- Outer half of a toy robot's forearm, with half of a rigid claw hand.
- Datum: elbow axis on the seam between the halves; x rear, z outward, mm.
- Shoulder piece, acetal: a blade 3.4 thick, centred on the seam, with a 4.0 bore and a 6.2 eye; behind x 3 it is 4.2 thick. Its two horns, 2.5 thick, end the travel against the forearm's roof and floor, 4.3 to 6.3 ahead of the axis and 5.8 to 5.05 from it.
- Inner half: follows this outline; has a 1.8 socket, 2.4 deep, at x −10.3. A 1.7 x 5 screw on the elbow axis seats at z −2.75.
- The elbow must turn by hand and hold its pose.
- Load: 10 N, down or sideways, at the hand's centre, 18.2 ahead of the elbow.
- The other arm hangs 25 to the side.
- 400,000 a year.

One screw has to close the halves, carry the elbow and set its friction. A 3.8 mm journal therefore stands on this half and reaches into the blade. It is 3.1 mm long against the blade's 3.4, so the screw pulls two 5.8 mm pads on to the blade before the journal bottoms. About 3.6 mm of the screw stands in it, but the last millimetre is its point, thinner than the pilot hole: some 2.5 mm of thread bites.

A 1.6 mm peg at x −10.3 stops the halves from twisting about the screw. Near the elbow the walls are 1.2 mm, and the inside is shaped so that roof and floor meet the horns. They slope, so a 10 N push down on the hand meets them on a lever of about 3.2 mm: 57 N, shared by the two halves.

The claw is a ring 14.4 mm across with a 6.4 mm bore and a 4 mm mouth. A groove from the seam cores it, so that its 4 mm section doesn't sink. A low arrow marks the outside.

It is an ABS moulding, parted on the seam, which steps up round the elbow's opening.

CAD program (CadQuery, mm):

```python
"""Outer forearm."""

from math import cos, radians, sin, tan
import cadquery as cq

DRAFT, RIB_DRAFT = 1, 0.7
PLAY = 0.15
ARM_PILOT = 1.3
SQUEEZE = 0.3  # a post that ends short by this lets its screw squeeze the joint round it
JOURNAL_D = 3.8
EYE_R = 3.1
BLADE = 1.7
BLADE_ROOT, PAD_D = 2.1, 5.8  # half thickness of the blade behind the forearm's friction pads
FOREARM = [(-13, 3.9), (-2.5, 7.7), (3, 2.4)]  # x from the elbow, half height
FOREARM_PLATE = [(-12, 1.6), (-1.6, 5.1), (2.6, 2)]
FOREARM_HALF, PLATE_HALF, ARM_WALL, ARM_PEG_X, ARM_PEG_D = 3.4, 4, 1.2, -10.3, 1.6
CLAW_X, CLAW_R, CLAW_BORE, CLAW_HALF, CLAW_BEVEL = -18.2, 7.2, 3.2, 3.6, 0.7
CLAW_MOUTH = [(-8, 6.6), (-5.3, 5.2), (-5.9, 3.9), (-5.9, 3), (-5.5, 2.3), (-4.8, 2), (-4, 2.3), (0, 2.3)]  # from the claw's centre: a blunt tip with a lip
UP = (0, 0, 1)
DOWN = (0, 0, -1)


def peg(at, way, d, length, draft=0.0):
    """A round peg, boss or hole that is d across at its start and narrows by the draft."""
    at, way = cq.Vector(*at), cq.Vector(*way)
    if draft:
        return cq.Solid.makeCone(d / 2, d / 2 - length * tan(radians(draft)), length, at, way)
    return cq.Solid.makeCylinder(d / 2, length, at, way)


def pilot(at, way, depth, d):
    """The hole for a thread-forming screw, with its lead-in."""
    return cq.Workplane(obj=peg(at, way, d + 0.05, depth, RIB_DRAFT)).union(peg(at, way, d + 0.5, 0.4, 40))


def grown(wire, by):
    return wire.offset2D(by, "intersection")[0]


def both_sides(half, z=0.0):
    """A polygon at height z that is symmetric about the x axis."""
    points = [*half, *((x, -y) for x, y in half[::-1])]
    return cq.Wire.makePolygon([cq.Vector(x, y, z) for x, y in points], close=True)


def elbow_gap():
    """Opens the forearm's end for the shoulder piece's blade."""
    return cq.Workplane("XY").box(4.9, 18, BLADE_ROOT + PLAY, centered=(False, True, False)).translate((0.1, 0, 0))


def claw():
    """Half of the round claw, with its mouth and a groove in the seam."""
    ring = (
        cq.Sketch()
        .polygon([
            (CLAW_X - CLAW_R, 0),
            (CLAW_X - CLAW_BORE, 0),
            (CLAW_X - CLAW_BORE - 0.06, CLAW_HALF),
            (CLAW_X - CLAW_R + 0.06, CLAW_HALF),
            (CLAW_X - CLAW_R, 0),
        ])
        .vertices(">Y")
        .chamfer(CLAW_BEVEL)
    )
    depth = CLAW_HALF + 1
    mouth = [(CLAW_X + x, y) for x, y in CLAW_MOUTH]
    mouth = cq.Solid.makeLoft([both_sides(mouth), grown(both_sides(mouth, depth), depth * tan(radians(DRAFT)))], True)

    middle = (CLAW_R + CLAW_BORE) / 2
    r, R = middle - 0.75, middle + 0.75
    c, s = cos(radians(120)), sin(radians(120))
    groove = (
        cq.Workplane("XY", origin=(CLAW_X, 0, 0))
        .moveTo(R * c, -R * s)
        .threePointArc((R, 0), (R * c, R * s))
        .lineTo(r * c, r * s)
        .threePointArc((r, 0), (r * c, -r * s))
        .close()
        .extrude(CLAW_HALF - 1.3)
    )
    return (
        cq.Workplane("XZ")
        .placeSketch(ring)
        .revolve(360, (CLAW_X, 0, 0), (CLAW_X, 1, 0))
        .cut(mouth)
        .cut(groove)
    )


def forearm_half():
    """What both halves share, built on the seam about the elbow, z outward."""

    def outline(z, less, half=FOREARM):
        tip = (half[2][0] - 0.1 * less, half[2][1] - 0.2 * less)
        return both_sides([(x, y - less) for x, y in half[:2]] + [tip], z)

    def inside(z, less):
        return grown(both_sides(FOREARM, z), -less)

    shell = cq.Solid.makeLoft([outline(0, 0), outline(1.4, 0.05), outline(1.7, 0.5), outline(FOREARM_HALF, 1.7)], True)
    plate = cq.Solid.makeLoft([outline(FOREARM_HALF, 0, FOREARM_PLATE), outline(PLATE_HALF, 0.4, FOREARM_PLATE)], True)
    cavity = cq.Solid.makeLoft([inside(0, ARM_WALL), inside(1.3, ARM_WALL + 0.03), inside(2.3, 2)], True)
    return (
        cq.Workplane(obj=shell)
        .union(plate)
        .cut(cavity)
        .cut(elbow_gap())
        .cut(peg((0, 0, 0), UP, 2 * (EYE_R + PLAY), BLADE + PLAY))
        .union(peg((0, 0, BLADE), UP, PAD_D, 1.1))  # bears on the blade
        .union(claw())
    )


arrow = (
    cq.Workplane("XY", origin=(0, 0, PLATE_HALF))
    .polyline([(-4.6, 0), (0.2, -2.6), (0.2, 2.6)])
    .close()
    .extrude(0.4, taper=45)
)

outer = (
    forearm_half()
    .union(arrow)
    .union(peg((0, 0, BLADE), DOWN, JOURNAL_D, 2 * BLADE - SQUEEZE))
    .cut(pilot((0, 0, SQUEEZE - BLADE), UP, 4.45, ARM_PILOT))
    .union(peg((ARM_PEG_X, 0, 2.6), DOWN, ARM_PEG_D, 4.1))
    .union(peg((ARM_PEG_X, 0, -1.5), DOWN, ARM_PEG_D, 0.3, 40))
)

result = outer
```
